At each end of a sweeper's roller brush, a housing holds two sealed 6004 ball bearings (20 × 42 × 12) in a 5 mm thick steel swing arm. Measured from the arm's outer face, the shaft's shoulder lies 33.5 mm inboard and its retaining clip 5 mm outboard, with a 14.5 mm spacer between the inner rings. The arm has a 58.5 mm hole and four M5 threads on a 70 mm circle; inboard, the housing also passes a slot 64 mm wide. At one end a toothed belt runs 27.5 mm outboard and pulls with about 300 N. It is tensioned by shifting the housing 2.5 mm in the arm. The roller turns at 530 rpm in dust. Output is 600 housings a year.

Both bearing seats must line up, so I turn the housing from 6061 bar and bore both to 42.02 mm. Outside it is 56 mm across: 7 mm of wall round the bearings, and 1.25 mm of shift each way in the arm's hole. The length of 38.5 mm matches shoulder to clip.

The 85 mm flange, 5 mm thick, lies on the arm's outer face. Its four holes are 8 mm for M5 flange bolts, so the housing can slide to tension the belt before it is clamped.

The belt overhangs the outer bearing by 28.5 mm, and the bearings stand 26.5 apart, so the outer one sees about 300 × 55 / 26.5 = 620 N, which is light for a 6004. The land between the seats is 14.3 mm, 0.2 shorter than the spacer. The outer rings can thus settle in retaining compound without preload.

The part in build123d (millimetres):

```python
"""Bearing housing. z runs outboard from the shaft's shoulder at z = 0; the arm's outer face lies at z = 33.5."""

import math
from build123d import *

DOWN = (Align.CENTER, Align.CENTER, Align.MAX)
CLEAR = {3: 3.4, 4: 4.5, 5: 5.5, 6: 6.6, 8: 9}  # clearance holes


def polar(r, degrees):
    return r * math.cos(math.radians(degrees)), r * math.sin(math.radians(degrees))


def lifted(seats, by):
    return [s * Pos(0, 0, by) for s in seats]


def outline(corners, r=0):
    """A polygon; each corner is (u, v), rounded by r, or (u, v, its own radius)."""
    turn = sum(a[0] * b[1] - b[0] * a[1] for a, b in zip(corners, [*corners[1:], corners[0]]))
    corners = corners if turn > 0 else corners[::-1]
    with BuildSketch() as sketch:
        Polygon(*[c[:2] for c in corners], align=None)
        for c in corners:
            if radius := c[2] if len(c) > 2 else r:
                fillet(sketch.vertices().sort_by_distance((*c[:2], 0))[0], radius)
    return sketch.sketch


def bore(seats, d, depth, above=0.0):
    """Holes under seats."""
    with Locations(*lifted(seats, above)):
        Cylinder(d / 2, depth + above, align=DOWN, mode=Mode.SUBTRACT)


def bolt_circle(r, z, angles=(45, 135, 225, 315)):
    return [Pos(*polar(r, a), z) for a in angles]


BEARING = (20, 42, 12)  # 6004
HOUSING_L, HOUSING_D, HOUSING_FLANGE = 38.5, 56, 5
BELT_SET = 2.5  # the housings shift by this much in the arms, to tension the belt
HOUSING_HOLES = bolt_circle(35, HOUSING_L)
BORE_R, END_FLOAT = BEARING[1] / 2 + 0.012, 0.2  # H7, for bearing 6004; the outer rings slide in, and set in retaining compound free of preload
HOUSING = [(21.5, 0), (HOUSING_D / 2 - 1, 0), (HOUSING_D / 2, 1), (HOUSING_D / 2, HOUSING_L - HOUSING_FLANGE), (42.5, HOUSING_L - HOUSING_FLANGE), (42.5, HOUSING_L),
           (21.5, HOUSING_L), (BORE_R, HOUSING_L - 0.5), (BORE_R, HOUSING_L - 12 - END_FLOAT), (18.5, HOUSING_L - 12 - END_FLOAT), (18.5, 12), (BORE_R, 12), (BORE_R, 0.5)]
profile = HOUSING
holes = [(HOUSING_HOLES, CLEAR[5] + BELT_SET, HOUSING_FLANGE)]

with BuildPart() as part:
    with BuildSketch(Plane.XZ):
        add(outline(profile))
    revolve(axis=Axis.Z)
    for seats, d, depth in holes:
        bore(seats, d, depth)

result = part.part
```
